A drone's stabilised camera hangs on four rubber dampers below the nose. This part ties those dampers to the plastic nose shell.

Datum: the camera's vertical yaw axis; x sideways, y aft, in mm.
- Shell: a flat ceiling with a window spanning x ±20.3 and y ±16.5. Screw bosses for 2.2 mm tapping screws stand at (±23.6,−13.5) and (±23.6,15.5).
- Side walls of the bay at x ±27.2, front wall at y −19, rear wall at y 28.5.
- Dampers at (±15.5,±11.6). Each has a groove 1.21 wide with a 4 mm neck, to be buttoned in.
- A 20 mm round motor passes through on the axis and needs at least 1.5 mm all round to swing.
- Hanging mass about 0.15 kg; allow 10 g.
- 15,000 a year.

All the interfaces lie in one plane, so a flat plate does the job, blanked and pierced in a single press stroke. I choose 5052-H32 aluminium, light and stiff enough for 0.15 kg × 98 m/s² = 15 N, shared by four dampers.

The damper grooves set the thickness at 1.21 mm. Four 4 mm holes take their necks without squeezing them.

A 24 mm hole in the middle leaves 2 mm round the motor, more than the swing needs. At least 5 mm of metal remains between that hole and each damper.

The outline is 53.6 × 40.6 mm with 3.6 mm corners. It bridges the shell's window, reaches the bosses on both sides and stays 0.4 mm inside the side walls. The 2.4 mm screw holes keep 2 mm of metal to the edge. They are not symmetrical fore and aft, but that alone does not stop the plate from being screwed on back to front: the two rows are 29 mm apart either way round, so the holes of a turned plate meet all four bosses with the plate 2 mm too far aft. The dampers' 6.2 mm rims would then press 0.2 mm into the rear edge of the window. The plate's rear edge prevents this. At y 19.4 it would be far enough out for the screws, but a turned plate would clear the front wall by 1.6 mm. I put it at y 22.4: a turned plate would have to reach y −20.4, 1.4 mm into the front wall, and cannot go on.

The part in CadQuery (millimetres):

```python
"""Gimbal mount."""

import cadquery as cq

MOUNT_SCREWS = ((23.6, 22.5), (23.6, 51.5))
GIMBAL_Y = 28
YAW_Y = 8
DAMPERS = (15.5, 11.6)
DAMPER_NECK = 4
GIMBAL_SHEET = 1.21


def pairs(*places):
    return [(side * x, y) for x, y in places for side in (1, -1)]


DAMPER_PLACES = pairs((DAMPERS[0], DAMPERS[1]), (DAMPERS[0], -DAMPERS[1]))
MOUNT_OUTLINE = (-26.8, 26.8, -18.2, 22.4)  # the long rear keeps a turned plate off its bosses
u0, u1, v0, v1 = MOUNT_OUTLINE

result = (
    cq.Workplane("XY")
    .moveTo(u0, v0)
    .rect(u1 - u0, v1 - v0, centered=False)
    .extrude(GIMBAL_SHEET)
    .edges("|Z")
    .fillet(3.6)
    .faces(">Z")
    .workplane(origin=(0, 0, 0))
    .hole(24)
    .pushPoints(DAMPER_PLACES)
    .hole(DAMPER_NECK)
    .pushPoints([(x, y - GIMBAL_Y - YAW_Y) for x, y in pairs(*MOUNT_SCREWS)])
    .hole(2.4)
)
```
